On top of a wheelchair's armrest post, this piece carries the rail under the arm pad. The post is a 62 x 24 mm aluminium section that leans 10° forward, with M6 threads 12 and 38 mm below its end in the outer side and one 30 mm below in front; the rail is level, its underside crosses the post's axis 23 mm above the post's end, and it has M6 threads 64 mm behind and 53 mm ahead of that crossing. A user pushing up to stand presses with 775 N on the pad, as far as 161 mm ahead of the crossing, which pulls up on the rear screw with 0.6 kN; it is used outdoors, 4,000 a year.

The piece has to turn a leaning post into a level seat, and moulding makes that 10° once, in the tool. Glass-filled PA6 is stiff enough and stands the weather.

A socket reaches 52 mm down over the post, so the tipping moment is taken by the post's faces and not by the screws alone. Inside it has 0.65 mm of room at the mouth and narrows to 0.15 at the post's end, which gives draft and still a snug fit. The wall grows from about 2 mm at the mouth to 3.3.

Above it a 3.6 mm flange lies under the rail. Its overhangs stand on pairs of ribs, 2.1 to 2.6 mm thick under the flange and thinner below, for draft. Behind the post they are over 40 mm deep, so 0.6 kN at 29 mm gives only about 12 MPa. Ahead of it the rail bears on the flange's front edge with the user's 775 N and the rear screw's pull, 1.4 kN in all, 30 mm from the socket. If ribs and flange were only 20 mm deep at the socket and 13 halfway out, this would put about 90 MPa on the ribs at the socket and about 100 halfway out, and moist glass-filled PA6 breaks at about 110 MPa, and at less in the sun. So the front ribs start further down the socket: with the flange they are 38 mm deep there and 27 halfway out, which keeps them to about 30 MPa along their whole length. The 6.6 mm screw holes are drilled afterwards, which spares the tool side cores.

CAD program (FreeCAD, mm):

```python
"""Post head. The origin lies on the post's axis, 292 below the post's end; z runs up the leaning post, and x points forward, square to it."""

import math
import FreeCAD as App
import Part
from FreeCAD import Vector

X, Y, Z = Vector(1, 0, 0), Vector(0, 1, 0), Vector(0, 0, 1)
SIDES = (1, -1)  # left, right
ARMREST_PIVOT = (354, 52)
ARMREST_LEAN = 10
ARM_POST = (62, 24)
ARM_POST_Z = (-44, 292)
PAD_RAIL_Z = 362
PAD_SCREWS = (345, 462)
HEAD_SCREWS = (254, 280)
FRONT_HEAD_SCREW = 262


def outline(section, z):
    """A wire at height z round a section (x0, x1, y0, y1, radius)."""
    x0, x1, y0, y1, r = section
    if not r:
        return Part.makePolygon([Vector(x, y, z) for x, y in ((x0, y0), (x1, y0), (x1, y1), (x0, y1), (x0, y0))])
    m = r * (1 - math.sqrt(0.5))
    corners = [
        [(x0, y0 + r), (x0 + m, y0 + m), (x0 + r, y0)],
        [(x1 - r, y0), (x1 - m, y0 + m), (x1, y0 + r)],
        [(x1, y1 - r), (x1 - m, y1 - m), (x1 - r, y1)],
        [(x0 + r, y1), (x0 + m, y1 - m), (x0, y1 - r)],
    ]
    corners = [[Vector(x, y, z) for x, y in corner] for corner in corners]
    edges = []
    for here, there in zip(corners, corners[1:] + corners[:1]):
        edges.append(Part.Arc(*here).toShape())
        edges.append(Part.LineSegment(here[-1], there[0]).toShape())
    return Part.Wire(edges)


def inset(section, by):
    """The same outline, so much smaller all round."""
    x0, x1, y0, y1, r = section
    return (x0 + by, x1 - by, y0 + by, y1 - by, max(r - by, 0.3) if r else 0)


def tapered(section, z0, z1, draft):
    """A prism that narrows from z0 toward z1."""
    end = inset(section, abs(z1 - z0) * math.tan(math.radians(draft)))
    return Part.makeLoft([outline(section, z0), outline(end, z1)], True, True)


POST_FRONT, POST_HALF = ARM_POST[0] / 2, ARM_POST[1] / 2
POST_SECTION = (-POST_FRONT, POST_FRONT, -POST_HALF, POST_HALF, 6)
PIVOT_FRAME = App.Placement(Vector(ARMREST_PIVOT[0], 0, ARMREST_PIVOT[1]), App.Rotation(Y, ARMREST_LEAN))
PAD_ON_POST = (PIVOT_FRAME.inverse() * App.Placement(Vector(0, 0, PAD_RAIL_Z), App.Rotation())).toMatrix()
HEAD_FLANGE, HEAD_WALL, HEAD_MOUTH = 3.6, 4, 240


def post_head_moulding():
    below = Part.makeBox(400, 100, 200, Vector(250, -50, -200)).transformed(PAD_ON_POST)
    flange = Part.makeBox(400, 100, HEAD_FLANGE, Vector(250, -50, -HEAD_FLANGE)).transformed(PAD_ON_POST)
    body = tapered(inset(POST_SECTION, -HEAD_WALL), 330, HEAD_MOUTH, 0.8).common(below)
    added = [tapered((-78, 64, -18, 18, 8), 335, 285, 0.8).common(flange)]
    for s in SIDES:
        for tip, foot, rise in ((-72, 264, 290), (60, 278, 308)):
            root = math.copysign(30, tip)
            end = tip + root / 30
            side = [(root, foot), (root, 330), (end, 330), (end, rise), (root, foot)]
            profile = Part.Face(Part.makePolygon([Vector(x, 30, z) for x, z in side]))
            rib = tapered((min(root, tip), max(root, tip), s * 11 - 1.4, s * 11 + 1.4, 0), 330, 262, 0.6)
            added.append(rib.common(profile.extrude(Y * -60)).common(below))
    body = body.multiFuse(added).removeSplitter()
    body = body.cut(tapered(inset(POST_SECTION, -0.65), HEAD_MOUTH, ARM_POST_Z[1], 0.55))
    cavity = tapered(inset(POST_SECTION, -0.1), ARM_POST_Z[1], 330, 0.55)
    body = body.cut(cavity.common(below.translated(Vector(0, 0, -HEAD_FLANGE))))
    return body.removeSplitter()


part = post_head_moulding()
for z in HEAD_SCREWS:
    part = part.cut(Part.makeCylinder(6.6 / 2, 800, Vector(0, -400, z), Y))
part = part.cut(Part.makeCylinder(6.6 / 2, 50, Vector(0, 0, FRONT_HEAD_SCREW), X))
for x in PAD_SCREWS:
    part = part.cut(Part.makeCylinder(6.6 / 2, HEAD_FLANGE, Vector(x, 0, -HEAD_FLANGE), Z).transformed(PAD_ON_POST))

result = part.removeSplitter()
Part.show(result)
```
